- Joins the hip joint of an artificial leg to its thigh tube, and lets a fitter set the angle between them.
- Datum: the neck plane of the hip's pyramid, with distances along its axis toward the tip.
- The pyramid is 11 mm high and widens from 12.5 to 18 mm square. Its corners are turned to 22 mm across. Its dome, of 22 mm radius and centred at −19.05 mm on the axis, seats this part.
- Four M8 × 14 set screws press square on the flanks, 6.5 mm from the neck plane.
- The pyramid must be able to tilt at least 6° toward each screw.
- The thigh tube is 30 mm outside. Its end lies at 23 mm on the axis, and it leans 20° from there.
- With the tube out, a key must reach the pyramid's bore.
- Single stance brings 1,200 N and 146 N m at the tube's end.
- Yearly need: 150.

The 20° lean is milled into the piece, so the coupling keeps its whole range for alignment. The receiver end is 44 mm across, with a 26 mm square room that lets the pyramid tilt 7° toward each screw. A 20 mm hole leads on to the tube for the key.

The tube sits 26 mm deep in a sleeve of 35 mm outside, closed by one M5 screw across a 3 mm slit. The closed ring has a section modulus of 1,940 mm³, so 146 N m bend it with 75 MPa. At the slit's end I expect about twice that, still to be tested. Titanium grade 5 yields at about 830 MPa and leaves a factor of five there, against three for aluminium 7075. It is milled, with the sleeve cut on an angle plate.

CAD program (FreeCAD, mm):

```python
"""Hip adapter."""

import FreeCAD as App
import Part
from FreeCAD import Vector
from math import acos, atan2, copysign, cos, degrees, dist, radians, sin, sqrt, tan

X, Y, Z = Vector(1, 0, 0), Vector(0, 1, 0), Vector(0, 0, 1)
THROUGH = 400


def polar(length, angle, start=(0, 0)):
    return (start[0] + length * cos(radians(angle)), start[1] + length * sin(radians(angle)))


def heading(a, b):
    return degrees(atan2(b[1] - a[1], b[0] - a[0]))


PYRAMID_NECK = 12.5
PYRAMID_FLANK = 14
PYRAMID_CORNERS = 22
DOME_R = 22
DOME_CENTRE = -sqrt(DOME_R**2 - PYRAMID_CORNERS**2 / 4)
RECEIVER_D, RECEIVER_BORE, RECEIVER_FACE, RECEIVER_ROOF, RECEIVER_BEVEL = 44, 25, -4, 13, 2
RECEIVER_ROOM, RECEIVER_CORNER = 26, 6.5  # square, so that the pyramid tilts 7 degrees toward each screw
ALIGN_D, ALIGN_L, ALIGN_HEIGHT = 8, 14, 6.5  # M8 set screws, square to the flanks
ADAPTER_H, ADAPTER_SLEEVE, ADAPTER_DEPTH = 23, 35, 26  # to the tube's end
CLAMP_LUG, CLAMP_SEAT, CLAMP_SLIT, CLAMP_ROOT = (20, 11.5, 13), 6, 3, 6  # the lug's width, reach and height; middle to screw head; the slit and its end
THIGH_TUBE_D = 30
HIP_PITCH = 10
TUBE_LEAN = 30  # the thigh tube runs forward, so that the hip lies ahead of the load line and the knee behind it
ADAPTER_SEATS = [App.Placement(Vector(0, 0, ADAPTER_H), App.Rotation(X, lean) * App.Rotation(Z, turn)) for lean, turn in ((TUBE_LEAN - HIP_PITCH, 0), (TUBE_LEAN, 180))]  # the first is this piece's, worn with z down the leg: the tube leans toward -y, to the rear, and the lug at +y faces forward; the second is for a like adapter at the knee


def tangent_outline(circles):
    """The outline that runs anticlockwise from circle to circle (u, v, radius) on their tangents; a negative radius is a hollow."""
    runs = []
    for a, b in zip(circles, [*circles[1:], circles[0]]):
        out = heading(a, b) - degrees(acos((a[2] - b[2]) / dist(a[:2], b[:2])))
        runs.append((polar(a[2], out, a), polar(b[2], out, b), out))
    edges = []
    for k, (start, end, out) in enumerate(runs):
        radius = circles[k][2]
        turn = (out - runs[k - 1][2]) % copysign(360, radius)
        middle = polar(radius, out - turn / 2, circles[k])
        edges.append(Part.Arc(Vector(*runs[k - 1][1]), Vector(*middle), Vector(*start)).toShape())
        edges.append(Part.LineSegment(Vector(*start), Vector(*end)).toShape())
    return Part.Face(Part.Wire(edges))


def align_screws():
    """Places of a receiver's four set screws, their tips on the pyramid's flanks."""
    flank = App.Placement(
        Vector(PYRAMID_NECK / 2 + ALIGN_HEIGHT * tan(radians(PYRAMID_FLANK)), 0, ALIGN_HEIGHT),
        App.Rotation(Y, 90 + PYRAMID_FLANK),
    )
    head = App.Placement(Vector(0, 0, ALIGN_L), App.Rotation())
    return [App.Placement(Vector(), App.Rotation(Z, 90 * k)) * flank * head for k in range(4)]


def receiver_socket():
    """The room, dome and screw holes to cut from a receiver."""
    room = Part.makeBox(
        RECEIVER_ROOM, RECEIVER_ROOM, RECEIVER_ROOF - RECEIVER_FACE,
        Vector(-RECEIVER_ROOM / 2, -RECEIVER_ROOM / 2, RECEIVER_FACE),
    )
    room = room.makeFillet(RECEIVER_CORNER, [e for e in room.Edges if e.BoundBox.ZLength > 1])
    dome = Part.makeSphere(DOME_R, Vector(0, 0, DOME_CENTRE))
    screw_hole = Part.makeCylinder(ALIGN_D / 2, ALIGN_L + 3, Vector(0, 0, 1 - ALIGN_L))
    return [room, dome] + [screw_hole.transformed(place.toMatrix()) for place in align_screws()]


def clamp_screw(tube_d):
    """Place of a tube clamp's M5 screw, from the foot of its sleeve."""
    return Vector(CLAMP_SEAT, tube_d / 2 + 5.5, ADAPTER_DEPTH - CLAMP_LUG[2] / 2)


def clamp_sleeve(tube_d, outside):
    """A slit sleeve with its lug."""
    r, half, back, screw = outside / 2, CLAMP_LUG[0] / 2, tube_d / 2 + CLAMP_LUG[1], clamp_screw(tube_d)
    root = (half + 5.5, sqrt((r + 5.6) ** 2 - (half + 5.5) ** 2))
    section = [(0, 0, r), (*root, -5.5), (half - 2, back - 2, 2), (2 - half, back - 2, 2), (-root[0], root[1], -5.5)]
    sleeve = tangent_outline(section).extrude(Z * ADAPTER_DEPTH)
    sleeve = sleeve.cut(Part.makeBox(THROUGH, back + 0.5 - r, ADAPTER_DEPTH - CLAMP_LUG[2], Vector(-THROUGH / 2, r + 0.5, 0)))

    # tube bore with its lead-in chamfer
    sleeve = sleeve.cut(Part.makeCylinder(tube_d / 2, ADAPTER_DEPTH))
    sleeve = sleeve.cut(Part.makeCone(tube_d / 2, tube_d / 2 + 0.5, 0.5, Vector(0, 0, ADAPTER_DEPTH - 0.5)))

    slit = tangent_outline([(0, CLAMP_ROOT, CLAMP_SLIT / 2), (0, ADAPTER_DEPTH + 2, CLAMP_SLIT / 2)])
    sleeve = sleeve.cut(slit.rotated(Vector(), X, 90).extrude(Y * (back + 1)))

    # screw head, clearance and thread
    middle = Vector(0, screw.y, screw.z)
    sleeve = sleeve.cut(Part.makeCylinder(9 / 2, r, screw, X))
    sleeve = sleeve.cut(Part.makeCylinder(5.5 / 2, CLAMP_SEAT, middle, X))
    sleeve = sleeve.cut(Part.makeCylinder(5 / 2, half + 1, middle, -X))
    return sleeve.removeSplitter()


seat = ADAPTER_SEATS[0]

adapter = Part.makeCylinder(RECEIVER_D / 2, 2 * ADAPTER_H - RECEIVER_FACE - RECEIVER_BEVEL, Vector(0, 0, RECEIVER_FACE + RECEIVER_BEVEL))
adapter = adapter.fuse(Part.makeCone(RECEIVER_D / 2 - RECEIVER_BEVEL, RECEIVER_D / 2, RECEIVER_BEVEL, Vector(0, 0, RECEIVER_FACE))).removeSplitter()
above = Part.makeBox(THROUGH, THROUGH, THROUGH, Vector(-THROUGH / 2, -THROUGH / 2, 0))
adapter = adapter.cut(above.transformed(seat.toMatrix()))
for tool in receiver_socket():
    adapter = adapter.cut(tool)
adapter = adapter.cut(Part.makeCylinder((RECEIVER_BORE - 5) / 2, 2 * ADAPTER_H))
adapter = adapter.fuse(clamp_sleeve(THIGH_TUBE_D, ADAPTER_SLEEVE).transformed(seat.toMatrix()))

result = adapter.removeSplitter()
Part.show(result)
```
